Behind the 28 magnets of an outer-rotor motor we need a ring that closes their magnetic circuit and carries them. It sits on an aluminium cap with a Ø65.24 spigot, 3.1 mm long and hollow, Ø62.4 inside; the spigot's last 1.1 mm is slotted to take the magnets' ends. Measure everything down from the spigot's shoulder.

The magnets are glued inside the ring from 2 to 12 mm down. They are 5.5 wide, their backs lie at radius 32.58, and each sends about 0.85 T across the air gap. A fixed housing begins 13.6 mm down and mustn't be touched. Outside there is free room up to Ø75. The ring passes 1.93 N m to the cap, and must stay tight from -20 to +80 °C. 1,500 a year, in dry air.

The ring has to conduct flux, so it's mild steel, S235, turned from tube and painted black against rust. Half of each magnet's flux passes along the wall: 0.85 × 5.5/2/1.4 = 1.7 T at 1.4 thick. A 1.0 wall would need 2.3 T, more than the steel carries. That makes the outside Ø68.

The bore is 65.2, which leaves 0.02 of glue behind the magnets and 0.04 of press on the spigot. At -20 °C the aluminium shrinks away by 0.03, so the ring is still tight, and retaining compound backs it up. At +80 °C I estimate 140 MPa in the ring, against a yield of 235.

It's 13 long. That covers the magnets with 1 to spare and stays 0.6 off the housing. A 0.3 chamfer in the upper bore leads it onto the spigot.

The part in CadQuery (millimetres):

```python
"""Rotor ring. The steel ring that closes the magnets' flux. z = 0 is its lower end; the spigot's shoulder is at z = 13."""

import cadquery as cq

BODY_D = 68
ROTOR_H = 15.9
CHAMFER = 0.3
EDGE_BREAK = 0.15
CAP_RIM = 2.9
RING_H = ROTOR_H - CAP_RIM
RING_BORE = 65.2

ring = (
    cq.Workplane("XY")
    .circle(BODY_D / 2)
    .circle(RING_BORE / 2)
    .extrude(RING_H)
    .faces(">Z").edges(cq.selectors.RadiusNthSelector(0)).chamfer(CHAMFER)
    .faces(">Z").edges(cq.selectors.RadiusNthSelector(-1)).chamfer(EDGE_BREAK)
    .faces("<Z").edges().chamfer(EDGE_BREAK)
)

result = ring
```
